When a robot's elbow runs past its range, a steel nose on the joint meets a buffer at either end of a curved track in the upper arm. This is the buffer.

- Track: 14 mm wide, 6 mm deep, mean radius 55.5 mm about the elbow axis, with half-round ends of R7.
- Fixing: one M3 screw from outside the arm, on the centre of the track's end.
- The struck face lies on a radius, 13° from the screw.
- The nose covers radii 48 to 61.5 mm and reaches 5 mm into the track.
- Drive's peak torque, 167 N m: no lasting damage.
- Full-speed crash: it may be crushed, if it spares the casting, and is then renewed.
- The two ends of the track are mirror images. 1,000 a year.

At peak torque the nose pushes with 167 / 0.0555 = 3.0 kN. The track's depth sets the thickness at 6 mm. The nose meets 5 mm of that. With a width of 9 mm the pressure is 3,000 / 45 = 67 MPa, and acetal stands about 90 in compression. In a crash it yields instead of the casting.

The track is 14 mm wide, so 2.5 mm stays free on either side. The plastic needs that room to bulge; packed tight, it would pass the blow on almost like metal.

The back end follows the track's R7, so the force goes into the casting over the full width and the small screw only keeps the piece in place. The M3 thread runs right through. Turned over, the same piece fits the other end.

It's a flat outline, so it is laser cut from plate, drilled and tapped, with no tool to pay for.

The part in build123d (millimetres):

```python
"""Elbow buffer."""

import math
from collections import defaultdict, namedtuple
from types import SimpleNamespace as Sizes
from build123d import *

LEAD = 0.5  # lead-in chamfer
PITCH = {3: 0.5, 4: 0.7, 5: 0.8, 6: 1, 8: 1.25, 20: 1}
J3_STOP = Sizes(joint="J3", way=1, slot=-45, at=22.5, nose=14, buffer=13, slide=30, r=55.5, track=14, buffer_wide=9, thick=6, pin=5, bore=126, zero_z=60, well=30)


def polar(r, degrees):
    return r * math.cos(math.radians(degrees)), r * math.sin(math.radians(degrees))


Cut = namedtuple("Cut", "name kind plane spots d depth through above", defaults=(False, 0))


def lathe(points, plane=Plane.XY, mode=Mode.ADD, rounds=()):
    """Revolves an outline of (radius, height) about the plane's z. rounds: (corner, radius)."""
    with BuildSketch(Plane(plane.origin, plane.x_dir, -plane.y_dir)) as outline:
        Polygon(*points, align=None)
        for corner, radius in rounds:
            fillet(outline.vertices().sort_by_distance((*points[corner], 0))[0], radius)
    revolve(outline.sketch, Axis(plane.origin, plane.z_dir), mode=mode)


def prism(sketch, plane, low, high, mode=Mode.ADD):
    extrude(plane.offset(low) * sketch, high - low, dir=plane.z_dir, mode=mode)


def sector(r, start, end):
    with BuildSketch() as sketch:
        with BuildLine():
            Polyline(polar(r, start), (0, 0), polar(r, end))
            CenterArc((0, 0), r, start, end - start)
        make_face()
    return sketch.sketch


def above(z):
    return Plane.XY.offset(z)


def tap_drill(m):
    return round(m - PITCH[m] + 0.01, 1)


def ream_drill(d):
    return round(d - (0.2 if d <= 13 else 0.5), 1)


def cut_outline(cut):
    """Half the section of one hole."""
    r, top, floor = cut.d / 2, cut.above + 0.01, -cut.depth - 0.5 * cut.through
    if cut.kind in ("tap", "ream") and not cut.through:
        core, end = (tap_drill(cut.d) / 2, floor - 2 * PITCH[cut.d]) if cut.kind == "tap" else (ream_drill(cut.d) / 2, floor - 0.6)
        return [(0, top), (r, top), (r, floor), (core, floor), (core, end), (0, end - core * math.tan(math.radians(20)))]
    if cut.kind == "bore":
        return [(0, top), (r + LEAD + top, top), (r, -LEAD), (r, floor), (0, floor)]
    return [(0, top), (r, top), (r, floor), (0, floor)]


def cutter(cut):
    with BuildPart() as tool:
        lathe(cut_outline(cut))
    return tool.part


def machine(cuts):
    """Takes the holes out of the part that is being built, all that lie one way together."""
    ways = defaultdict(list)
    for cut in cuts:
        tool = cutter(cut)
        ways[tuple(round(c, 3) for c in cut.plane.z_dir)] += [cut.plane.location * Pos(u, v) * tool for u, v in cut.spots]
    for tools in ways.values():
        add(tools, mode=Mode.SUBTRACT)


Sheet = namedtuple("Sheet", "blank thick leg span", defaults=(None, None))


def make_sheet(sheet, cuts=()):
    t = sheet.thick
    with BuildPart() as piece:
        prism(sheet.blank, Plane.XY, 0, t)
        if sheet.leg:
            with BuildSketch(mode=Mode.PRIVATE) as bend:
                with Locations((2 * t, 2 * t)):
                    Circle(2 * t)
                    Circle(t, mode=Mode.SUBTRACT)
                Rectangle(4 * t, 4 * t, mode=Mode.INTERSECT)
            prism(bend.sketch, Plane.YZ, *sheet.span)
            prism(sheet.leg, Plane.XZ, -t, 0)
        machine(cuts)
    return piece.part


def stop_buffer(stop):
    """Its round end sits in the end of the track, which is wider, so that it can bulge. Returns its blank and its hole."""
    with BuildSketch() as buffer:
        add(sector(stop.bore, 0, stop.buffer))
        with Locations((stop.r, 0)):
            Circle(stop.track / 2)
        Circle(stop.r + stop.buffer_wide / 2, mode=Mode.INTERSECT)
        Circle(stop.r - stop.buffer_wide / 2, mode=Mode.SUBTRACT)
    return Sheet(buffer.sketch, stop.thick), [Cut("screw", "tap", above(stop.thick), [(stop.r, 0)], 3, stop.thick, True)]


result = make_sheet(*stop_buffer(J3_STOP))
```
